At each end of its 30 mm stroke, a pneumatic lift table carrying 30 kg arrives at up to 200 mm/s, and this ring must stop it. It is held on a short spigot, 1.5 mm high, whose 28 mm root is 0.8 mm high under a 29 mm lip, inside a 40 mm bore. The opposite face is flat metal that covers at least 25 to 38 mm in diameter. The ring must absorb about 1.6 J, passing on no more than 3.5 kN, and metal parts meet if it gives more than 1.2 mm. Air at up to 1 MPa enters inside the ring and has to start the next stroke at full force. Grease is present; 3,000 a year, the same at both ends.

TPU of about 95 Shore A is stiff enough to stop the load in under a millimetre and elastic enough to snap over a metal lip. The ring is 36 mm outside and 4 mm thick, so it stands 2.5 mm above its spigot. At 3.5 kN its face carries about 10 MPa. The squeeze is estimated at 0.9 mm, which a drop test must confirm.

A 0.7 mm bead with a 28 mm bore snaps behind the lip. There is one on each face, so the ring can't be fitted wrong way round.

Four notches, 3 mm wide, cross each face. Without them the seated ring would hold the air inside a 28 mm circle, about half the bore's area, and the table would start to rise with half its force.

It is injection moulded. The mould parts behind one bead, and the other strips off the core.

CAD program (build123d, mm):

```python
"""Bumper."""

from build123d import *

BUMPER_BORE = 29
BUMPER_D = 36
BUMPER_T = 4
BEAD_BORE = 28  # snaps behind the lip of a spigot
BEAD_T = 0.7
BUMPER_NOTCH_W = 3
UP = (Align.CENTER, Align.CENTER, Align.MIN)


def ring(bore, outside, height, z=0):
    with BuildPart(mode=Mode.PRIVATE) as plain:
        with BuildSketch(Plane.XY.offset(z)):
            Circle(outside / 2)
            Circle(bore / 2, mode=Mode.SUBTRACT)
        extrude(amount=height)
    return plain.part


with BuildPart() as bumper:
    add(ring(BEAD_BORE, BUMPER_D, BUMPER_T))
    with Locations((0, 0, BUMPER_T / 2)):
        Cylinder(BUMPER_BORE / 2, BUMPER_T - 2 * BEAD_T, mode=Mode.SUBTRACT)
    # Notches through both beads let the air past while the bumper is seated
    with Locations((0, 0, 0), (0, 0, BUMPER_T - BEAD_T)), PolarLocations((BEAD_BORE + BUMPER_D) / 4, 4, start_angle=45):
        Box(BUMPER_D - BEAD_BORE, BUMPER_NOTCH_W, BEAD_T, align=UP, mode=Mode.SUBTRACT)

result = bumper.part
```
